Under each rear corner of a treadmill's deck a plastic foot swings to set the slope. Your part holds that foot and is fixed permanently under the deck's side tube, which is 20 mm wide.

Datum: the foot's M8 bolt, 40 mm below the tube's lower face. The foot straddles your part with a gap of 20.6 mm. A 6 mm pin through both locks it, 40 mm from the bolt. Measured from the line that runs from the bolt straight up to the tube, and turning rearward, the pin sits at 44 degrees with the foot stowed and at 76, 91 and 106 degrees for the three slopes. At the last one the foot should also come to rest against an edge 14 mm ahead of the bolt.

The floor pushes up with 1.6 kN, 83 mm behind the bolt at worst. Make 40,000 a year.

The load first: 1.6 kN at 83 mm, held by a pin at 40 mm, puts 3.3 kN on the pin. Two cheeks share it, so a U-shaped bracket beats a single plate. In 2 mm DC01 each cheek sees 1,660 / (6 x 2) = 138 MPa of bearing pressure at the pin.

The U is 20 mm wide outside: it matches the tube and leaves the foot 0.6 mm of play. It is stamped, formed, welded to the tube by its web and powder coated.

The bolt hole is 8.3 mm, for turning, and the four pin holes are 6.3. Neighbouring slope holes keep about 4 mm of metal between them, and so does the lowest one to the edge.

The front edge, 14 mm ahead of the bolt, is the foot's stop. Behind the holes the cheeks taper to 26 mm deep and run on to 113 mm, which spreads the load along the thin-walled tube.

The model, in CadQuery:

```python
"""Foot fork, modelled upside down: the origin lies on the tube's lower face, 40 mm straight above the foot's bolt; X runs rearward, and Z down from the tube."""

from math import cos, radians, sin
import cadquery as cq

AXIS_HOLE = 8.3  # for the M8 bolt on which the foot turns
DECK_H = 40
DECK_W = 20
FOOT_X = -60
PIN_R, PIN_ANGLE, FOOT_STEPS = 40, 44, (0, 32, 47, 62)  # stowed, and three slopes; at the flattest the feet still stand well under the walker
PIN_D = 6
FORK_T, FORK_FRONT = 2, -14
FORK = [(FORK_FRONT, 0), (113, 0), (113, 26, 3), (95, 26, 10), (45, 59, 12), (FORK_FRONT, 53, 17)]  # along the deck, depth


def polar(r, angle):
    return r * cos(radians(angle)), r * sin(radians(angle))


def outline(corners, width):
    """A solid side view from corners (x, y) and rounded corners (x, y, radius)."""
    body = cq.Workplane("XZ").polyline([c[:2] for c in corners]).close().extrude(width, both=True)
    for c in corners:
        if len(c) == 3:
            body = body.edges("|Y").edges(cq.selectors.NearestToPointSelector((c[0], 0, c[1]))).fillet(c[2])
    return body


def channel(width, t, cheek):
    """Sheet bent to a U, with an inner radius of t: the web lies on Z = 0, and both cheeks have the given side view."""
    outer = cq.Workplane("XY").box(400, width, 100, centered=(True, True, False)).edges("|X and <Z").fillet(2 * t)
    inner = cq.Workplane("XY").box(400, width - 2 * t, 100, centered=(True, True, False)).edges("|X and <Z").fillet(t)
    return outer.cut(inner.translate((0, 0, t))).intersect(cheek)


depth = -DECK_H / 2 - FOOT_X
steps = [polar(PIN_R, PIN_ANGLE + step) for step in FOOT_STEPS]
axis_hole = cq.Workplane("XZ").center(0, depth).circle(AXIS_HOLE / 2).extrude(2 * DECK_W, both=True)
pin_holes = (
    cq.Workplane("XZ")
    .pushPoints([(y, depth - x) for x, y in steps])
    .circle(PIN_D / 2 + 0.15)
    .extrude(2 * DECK_W, both=True)
)
cheek = outline(FORK, DECK_W).cut(axis_hole).cut(pin_holes)

result = channel(DECK_W, FORK_T, cheek)
```
